This hollow link joins a robot's forearm gearbox to the forearm tube, 123 mm further along the axis, and lets four cables through its middle. The gearbox has a face 172 mm across with a 124 mm recess 7 deep, ten M8 threads 18 deep on a 158 mm circle from 0°, and a 6 mm dowel on that circle at 198°; the tube has a 90 mm spigot 6 long with a 2 mm O-ring at its root, ten M8 clearance holes on a 118 mm circle from 0°, and a reamed 6 mm hole on it at 198°. The gearbox's fixed case is 186 mm across and ends 1 mm behind the 172 mm face, which turns; a 6 mm zeroing pin laid in a slot 4 deep along the case's rim at 90° must find the link too, the drives can load it with 2,690 N m in bending and 1,030 in twist, and 300 are made a year.

Weight out on the arm loads every joint behind it, so I use A356 aluminium, sand cast round a core and turned in two chuckings. Dies would not pay at 300 a year.

The body is 132 mm outside with an 8 mm wall. Bending gives 2,690,000 / 91,100 mm³ = 30 MPa, modest for this alloy. That diameter also leaves 6.5 mm beside the M8 heads on the rear flange, which is 184 mm across and 24 thick; a 40 mm screw gets 16 mm of thread.

At the front the bore narrows from 116 to 80 mm, to give metal for ten M8 threads 17 deep and for the 90 mm socket. A step in the socket's mouth holds the O-ring. A spigot 6 mm long centres the rear.

The rear dowel enters a radial slot, so it sets only the angle and does not fight the spigot. A hole at the front keeps the tube's dowel. It is round, and so is the tube's, so the two are reamed together with the tube's spigot home; made apart, they would let the dowel fight that spigot. A notch in the rim takes the zeroing pin.

The part in build123d (millimetres):

```python
"""Forearm root."""

import math
from typing import NamedTuple
from build123d import *

PITCH = {3: 0.5, 4: 0.7, 5: 0.8, 6: 1, 8: 1.25, 10: 1.5, 12: 1.75, 16: 2}
CLEAR = {3: 3.4, 4: 4.5, 5: 5.5, 6: 6.6, 8: 9, 10: 11, 12: 13.5, 16: 17.5}
PLAY = 0.04
LEAD = 0.8  # lead-in of seats and pilots
ZERO_W, ZERO_DEPTH = 6, 4  # each axis is zeroed with a key or pin of 6, through a pair of slots or holes
DOWEL, DOWEL_BITE = (6, 20), 0.02  # ISO 2338; the hole that keeps a pin is this much under it


def facing(way, x=0, y=0, z=0):
    """The plane through a point that looks along "+X", "-Y" and so on."""
    normal = [int(way[0] + "1") * (way[1] == axis) for axis in "XYZ"]
    return Plane((x, y, z), x_dir=(0, 1, 0) if way[1] == "X" else (1, 0, 0), z_dir=normal)


def polar(r, angle, at=(0, 0)):
    return at[0] + r * math.cos(math.radians(angle)), at[1] + r * math.sin(math.radians(angle))


def circle_of(d, count, first=0):
    return [polar(d / 2, first + 360 * k / count) for k in range(count)]


def corners_of(w, h):
    return [(w / 2, h / 2), (-w / 2, h / 2), (-w / 2, -h / 2), (w / 2, -h / 2)]


class Holes(NamedTuple):
    """Like holes in a face; the plane looks out of the metal. depth: of the thread, if they have one."""

    plane: Plane
    points: list
    d: float
    depth: float
    pitch: float = 0
    through: bool = False
    sink: tuple = (0, 0)  # counterbore: diameter, depth
    reamed: bool = False

    @property
    def core(self):
        return round(self.d - self.pitch + 0.001, 1) if self.pitch else self.d

    @property
    def drilled(self):
        return self.depth + (0 if self.through else 2.5 * self.pitch)

    def places(self, lift=0):
        return [self.plane.location * Pos(u, v, lift - self.sink[1]) for u, v in self.points]

    def threads(self):
        ends = [[[*self.plane.from_local_coords((u, v, -h))] for h in (0, self.depth)] for u, v in self.points]
        return [{"male": False, "d": self.d, "pitch": self.pitch, "from": a, "to": b} for a, b in ends]


def tapped(plane, points, size, depth, through=False, pitch=None):
    return Holes(plane, points, size, depth, pitch or PITCH[size], through)


def clearing(plane, points, size, depth, sink=(0, 0)):
    return Holes(plane, points, CLEAR[size], depth, through=True, sink=sink)


def reamed(plane, point, d, depth, through=False):
    return Holes(plane, [point], d, depth, through=through, reamed=True)


class Seat(NamedTuple):
    """A round machined seat or spot face that rises from its plane. hollow: what is open in its floor."""

    plane: Plane
    d: float
    height: float
    hollow: float = 0
    lead: float = 0


class Flat(NamedTuple):
    """A machined rectangle with round corners that rises from its plane."""

    plane: Plane
    w: float
    h: float
    r: float
    height: float


def zero_slot(floor, length, depth=ZERO_DEPTH):
    """It runs along the x of its floor, and has round ends."""
    return Flat(floor, length, ZERO_W, ZERO_W / 2, depth)


def zero_notch(r, angle, low, high):
    """Right across the rim of a round piece."""
    return zero_slot(Plane(Rot(0, 0, angle) * Pos(r - ZERO_DEPTH + ZERO_W, 0, low)), 2 * ZERO_W, high - low)


def dowel_slot(face, r, angle, d, depth):
    """Beside a pilot, a reducer's dowel enters a radial slot, and sets only the angle."""
    return Flat(Plane(face.location * Rot(0, 0, angle) * Pos(r, 0, -depth)), d + 1, d + DOWEL_BITE, (d + DOWEL_BITE) / 2, depth)


class Reducer(NamedTuple):
    """A reducer with its own output bearing. The flange's seating face is z = 0 and the output points up."""

    flange: tuple  # diameter, thickness
    nose: tuple  # diameter, length of the case in front of the flange
    pilot: tuple  # diameter, length behind the flange
    output: tuple  # diameter, height of its face
    bore: float
    bolts: tuple  # circle, count, first angle, size
    cord: float  # of its O-rings


FOREARM = 1271
REDUCER_4 = Reducer((222, 20), (186, 31), (182, 22), (172, 52), 58, (204, 8, 0, 8), 2)
SEAT_4_X = 250
ROOT_X, ROOT_LENGTH, ROOT_R, ROOT_FLANGE, ROOT_WALL = SEAT_4_X + REDUCER_4.output[1], 123, 66, (92, 24), 8
TUBE_X = ROOT_X + ROOT_LENGTH
TUBE_LENGTH = 300
TUBE_BORE_R = 40
SPIGOT_D = 90
SPIGOT_H = 6
ROOT_SPIGOT_D = 124
RING_STEP = (SPIGOT_D + 5.4, 1.6)
ROOT_BOLTS, RING_BOLTS, DOWEL_ANGLE, ZERO_4_ANGLE = 158, 118, 198, 90
ROOT_CIRCLE = circle_of(ROOT_BOLTS, 10)
RING_CIRCLE = circle_of(RING_BOLTS, 10)
ROOT_HOLES = clearing(facing("+Z", z=ROOT_FLANGE[1]), ROOT_CIRCLE, 8, ROOT_FLANGE[1])
ROOT_TAPS = tapped(facing("+Z", z=ROOT_LENGTH), RING_CIRCLE, 8, 17)
RING_DOWEL_POINT = polar(RING_BOLTS / 2, DOWEL_ANGLE)
ROOT_SLOT = dowel_slot(facing("-Z"), ROOT_BOLTS / 2, -DOWEL_ANGLE, DOWEL[0], DOWEL[1] / 2 + 1)
ROOT_DOWEL = reamed(ROOT_TAPS.plane, RING_DOWEL_POINT, DOWEL[0] - DOWEL_BITE, DOWEL[1] / 2)
ROOT_ZERO = zero_notch(ROOT_FLANGE[0], ZERO_4_ANGLE, -0.5, ROOT_FLANGE[1] + 0.5)
NECK_X = TUBE_X + TUBE_LENGTH - FOREARM
NECK_FACE = facing("-X", NECK_X)
NECK_SEAT = Seat(NECK_FACE.offset(-SPIGOT_H - 1), SPIGOT_D, SPIGOT_H + 1 - RING_STEP[1], 2 * TUBE_BORE_R - 2, 0.5)


def path_of(corners, closed=True):
    """Lines and arcs through corners (u, v) or (u, v, radius): (start, end) or (start, middle, end) for each."""
    spots, stops = [Vector(c[0], c[1]) for c in corners], []
    for k, (corner, spot) in enumerate(zip(corners, spots)):
        if len(corner) < 3 or not corner[2]:
            stops.append([spot])
            continue
        back, on = (spots[k - 1] - spot).normalized(), (spots[(k + 1) % len(spots)] - spot).normalized()
        half = math.radians(back.get_angle(on)) / 2
        reach = corner[2] / math.tan(half)
        stops.append([spot + back * reach, spot + (back + on).normalized() * (corner[2] / math.sin(half) - corner[2]), spot + on * reach])
    return joined(stops, closed)


def joined(stops, closed=True):
    pieces = []
    for k, stop in enumerate(stops):
        if len(stop) == 3:
            pieces.append(stop)
        if (closed or k + 1 < len(stops)) and (stop[-1] - stops[(k + 1) % len(stops)][0]).length > 1e-6:
            pieces.append([stop[-1], stops[(k + 1) % len(stops)][0]])
    return pieces


def edges_of(pieces):
    return [(Edge.make_three_point_arc if len(points) == 3 else Edge.make_line)(*points) for points in pieces]


def face_of(pieces):
    with BuildSketch() as sketch:
        make_face(edges_of(pieces))
    return sketch.sketch


def outline(corners):
    """A polygon with rounded corners."""
    return face_of(path_of(corners))


def turned(profile, plane=Plane.XY):
    """A profile (radius, height) revolved about the plane's z."""
    with BuildPart() as part:
        revolve(outline(profile).moved(Plane.XZ.location), Axis.Z)
    return part.part.moved(plane.location)


def raised(sketch, plane, amount, taper=0, edge=0):
    """A sketch extruded from a plane, forward or back, with draft and a rounded far edge."""
    way = plane.z_dir * math.copysign(1, amount)
    with BuildPart() as part:
        extrude(sketch.moved(plane.location), abs(amount), way, taper=taper)
        if edge:
            fillet(part.faces().sort_by(Axis((0, 0, 0), way))[-1].edges(), edge)
    return part.part


def slab(w, h, r=0, at=(0, 0)):
    return outline([(u + at[0], v + at[1], r) for u, v in corners_of(w, h)])


def cutters(feature):
    """What a machined feature takes away."""
    if isinstance(feature, Seat):
        r, top, lead = feature.d / 2, feature.height, feature.lead
        return [turned([(0, 0), (r, 0), *([(r, top - lead), (r + lead, top)] if lead else [(r, top)]), (0, top)], feature.plane)]
    if isinstance(feature, Flat):
        return [raised(slab(feature.w, feature.h, feature.r), feature.plane, feature.height)]
    over, (sink_d, sink) = 3, feature.sink
    steps = [(sink_d / 2, over), (sink_d / 2, -sink), (feature.d / 2, -sink)] if sink else [(feature.d / 2, over)]
    end = -feature.depth - over * feature.through
    steps += [(feature.d / 2, end)]
    if feature.pitch and not feature.through:
        steps += [(feature.core / 2, end), (feature.core / 2, -feature.drilled)]
    tool = turned([(0, over), *steps, (0, steps[-1][1])])
    return [tool.moved(feature.plane.location * Pos(u, v)) for u, v in feature.points]


def machine(*features):
    """Cuts seats, flats and holes into the part that is being built."""
    add([tool for feature in features for tool in cutters(feature)], mode=Mode.SUBTRACT)


def spigot(d, z, way):
    """Corners of a pilot that stands out from the face at z, from its root to its end."""
    r, end = d / 2 - PLAY / 2, z + way * SPIGOT_H
    return [(r, z), (r, end - way * LEAD), (r - LEAD, end)]


ROOT_BORE_R = ROOT_R - ROOT_WALL
ROOT_OUTSIDE = [*spigot(ROOT_SPIGOT_D, 0, -1)[::-1], (ROOT_FLANGE[0] - 1, 0), (ROOT_FLANGE[0], 1), (ROOT_FLANGE[0], ROOT_FLANGE[1] - 1), (ROOT_FLANGE[0] - 1, ROOT_FLANGE[1]),
                (ROOT_R, ROOT_FLANGE[1], 1.2), (ROOT_R, ROOT_LENGTH - 1), (ROOT_R - 1, ROOT_LENGTH)]
SOCKET = [(RING_STEP[0] / 2, 0), (RING_STEP[0] / 2, RING_STEP[1]), (SPIGOT_D / 2 + NECK_SEAT.lead, RING_STEP[1]), (SPIGOT_D / 2, RING_STEP[1] + NECK_SEAT.lead), (SPIGOT_D / 2, SPIGOT_H + 1)]  # radius, depth
ROOT_SOCKET = [(r, ROOT_LENGTH - depth) for r, depth in (*SOCKET, (TUBE_BORE_R, SPIGOT_H + 1))]
ROOT_INSIDE = [(TUBE_BORE_R, ROOT_LENGTH - 14, 5), (TUBE_BORE_R + 7, ROOT_LENGTH - 28, 5), (ROOT_BORE_R, ROOT_LENGTH - 40, 8), (ROOT_BORE_R, 24, 8), (ROOT_BORE_R - 4, 14, 8), (ROOT_BORE_R - 4, -SPIGOT_H)]

with BuildPart() as part:
    add(turned(ROOT_OUTSIDE + ROOT_SOCKET + ROOT_INSIDE))
    machine(ROOT_HOLES, ROOT_TAPS, ROOT_SLOT, ROOT_DOWEL, ROOT_ZERO)

result = part.part
```
